Two identical forked brackets, set at right angles and facing each other, make the universal joint that carries a log grapple. Take the bracket's own pin axis as datum. Between its legs turns a tube 94 mm long and 42 mm in diameter; the other bracket's pin lies 43 mm away on the open side. Bosses with 35 mm necks sit in the legs and hold the pin. On the closed side a 49.8 mm stem passes through on the joint's centre line. Its head, 60 mm across and 6 mm thick on one bracket, 70 by 10 mm on the other, bears inside. The joint must swing at least 30° each way and end its swing on solid metal. The hanging load is 13.5 kN without yield, in mud and weather. 600 brackets a year.

A U bent from one plate carries the load round its corners without welds. I use 12 mm S355 in the cold-forming grade, S355MC, because the inside radius is only 12 mm, one thickness.

The legs are 96 mm apart inside, which leaves 1 mm at each end of the tube. The web's inner face is 52 mm from the pin, clear of the tube with either head in place. The plate is 94 mm wide. Beside the 50 mm stem hole, 44 mm of web remains. Taken as simply supported, it sees 6.75 kN × 36.5 mm / 1,056 mm³ = 233 MPa, and the legs' stiffness lowers that.

The legs run 35 mm past the pin and taper to narrow toes. These toes meet the other bracket's stem head at about 60 and 65°, so they serve as the swing's stop.

Outline and 35.2 mm boss holes are laser cut before bending. The stem hole lies close to the bends, so it is core drilled afterwards.

CAD program (FreeCAD, mm):

```python
"""Yoke."""

import FreeCAD as App
import Part
from FreeCAD import Vector

GAP = 0.2
SHAFT = 50
BOSS_NECK = 35
YOKE_HALF, YOKE_W, YOKE_H, YOKE_T, YOKE_BEND = 60, 94, 64, 12, 12  # of the cold-forming grade, S355MC

bend, half = YOKE_BEND + YOKE_T, YOKE_W / 2
X, Y = Vector(1, 0, 0), Vector(0, 1, 0)


def edges_at(shape, direction, z):
    """The straight edges along a direction at the height z."""
    return [
        e
        for e in shape.Edges
        if abs(e.tangentAt(e.FirstParameter).dot(direction)) > 0.999 and abs(e.CenterOfMass.z - z) < 0.01
    ]


# The bent plate: two legs and a web
inside = Part.makeBox(
    YOKE_W, 2 * (YOKE_HALF - YOKE_T), YOKE_H - YOKE_T + 35, Vector(-half, YOKE_T - YOKE_HALF, -35)
)
inside = inside.makeFillet(YOKE_BEND, edges_at(inside, X, YOKE_H - YOKE_T))
yoke = Part.makeBox(YOKE_W, 2 * YOKE_HALF, YOKE_H + 35, Vector(-half, -YOKE_HALF, -35))
yoke = yoke.makeFillet(bend, edges_at(yoke, X, YOKE_H)).cut(inside)

# The outline of the legs, with the holes for the boss necks
corners = [(13, -35), (41, -3), (half, YOKE_H - bend), (half, YOKE_H)]
points = [Vector(u, -YOKE_HALF, v) for u, v in corners + [(-u, v) for u, v in corners[::-1]]]
outline = Part.Face(Part.makePolygon(points + points[:1])).extrude(Y * (2 * YOKE_HALF))
outline = outline.makeFillet(10, edges_at(outline, Y, -3))
outline = outline.makeFillet(5, edges_at(outline, Y, -35))
outline = outline.cut(
    Part.makeCylinder((BOSS_NECK + GAP) / 2, 2 * YOKE_HALF + 2, Vector(0, -YOKE_HALF - 1, 0), Y)
)
yoke = yoke.common(outline)

# The shaft hole in the web
yoke = yoke.cut(Part.makeCylinder(SHAFT / 2, YOKE_H + 1))

result = yoke
Part.show(result)
```
